Please design the cup that holds an aquarium filter's rail on the inside of the tank's glass. Three cups share the load. The worst case is a drained tank: 5 N down the glass and 4 N straight off it, per cup.

Datum is the back face of the rail, a plate 2 mm thick. The cup is buttoned into a keyhole: a 7.5 mm entry hole, a slot 4.4 mm wide, and a round 5 mm seat whose centre is 7 mm above the entry's. It must not drop out of the seat when the rail is off the glass. The glass is flat and may stand up to 8 mm behind the datum. On the other side of the plate 9 mm is free. The next cup's centre is 37 mm away.

Fresh water, 18 to 30 °C, for three years. 300,000 a year.

The cup must seal on glass and button into a plate by hand, so one soft piece does both. I mould it in TPE, fed through the middle of the head, far from the sealing lip.

The lip is 30 mm across, which leaves 7 mm to the next cup. Its hollow is 3.2 mm deep and holds about 1 cm3 to press out. If only 20 kPa of suction remains, it pulls 0.02 × π × 14.4² = 13 N, against 4 N off the glass. Grip along wet glass is to be tested. The wall thins from about 1.6 mm near the hub to 0.7 mm at the rim, so the edge follows the glass.

The neck is 5 mm thick and 2 mm long, to fill the seat and the plate. It has to squeeze through the 4.4 mm slot, and so stays put. The head is 7.5 mm wide, which just passes the entry, and 2 mm thick with a bevelled edge.

CAD program (FreeCAD, mm):

```python
"""Suction cup. z = 0 on the rail's back, the glass at CUP_OUT."""

import math

import FreeCAD as App
import Part
from FreeCAD import Vector

RAIL_WALL = 2
CUP_D = 30
CUP_OUT = 6
CUP_NECK = 5
CUP_HEAD = 7.5

r, neck, head = CUP_D / 2, CUP_NECK / 2, CUP_HEAD / 2

# middle of the cup's back, an arc of radius 30 bulging away from the glass
dx, dz = r - 4.8, CUP_OUT - 0.7 - 1.5
chord = math.hypot(dx, dz)
sag = 30 - math.sqrt(30**2 - (chord / 2) ** 2)
back_mid = Vector(4.8 + dx / 2 + sag * dz / chord, 0, 1.5 + dz / 2 - sag * dx / chord)

# middle of the hollow, an arc that is level on the axis
rim, depth = r - 0.6, CUP_OUT - 2.8
hollow_r = (rim**2 + depth**2) / (2 * depth)
half = math.asin(rim / hollow_r) / 2
hollow_mid = Vector(hollow_r * math.sin(half), 0, 2.8 + hollow_r * (1 - math.cos(half)))

stem = Part.makePolygon([
    Vector(0, 0, 2.8),
    Vector(0, 0, -RAIL_WALL - 2),
    Vector(head - 1, 0, -RAIL_WALL - 2),
    Vector(head, 0, -RAIL_WALL - 1),
    Vector(head, 0, -RAIL_WALL),
    Vector(neck, 0, -RAIL_WALL),
    Vector(neck, 0, 0),
    Vector(4.5, 0, 0),
    Vector(4.8, 0, 1.5),
])
back = Part.Arc(Vector(4.8, 0, 1.5), back_mid, Vector(r, 0, CUP_OUT - 0.7)).toShape()
lip = Part.makePolygon([
    Vector(r, 0, CUP_OUT - 0.7),
    Vector(r, 0, CUP_OUT),
    Vector(rim, 0, CUP_OUT),
])
hollow = Part.Arc(Vector(rim, 0, CUP_OUT), hollow_mid, Vector(0, 0, 2.8)).toShape()

profile = Part.Face(Part.Wire(stem.Edges + [back] + lip.Edges + [hollow]))
cup = profile.revolve(Vector(0, 0, 0), Vector(0, 0, 1), 360)

result = cup
Part.show(result)
```
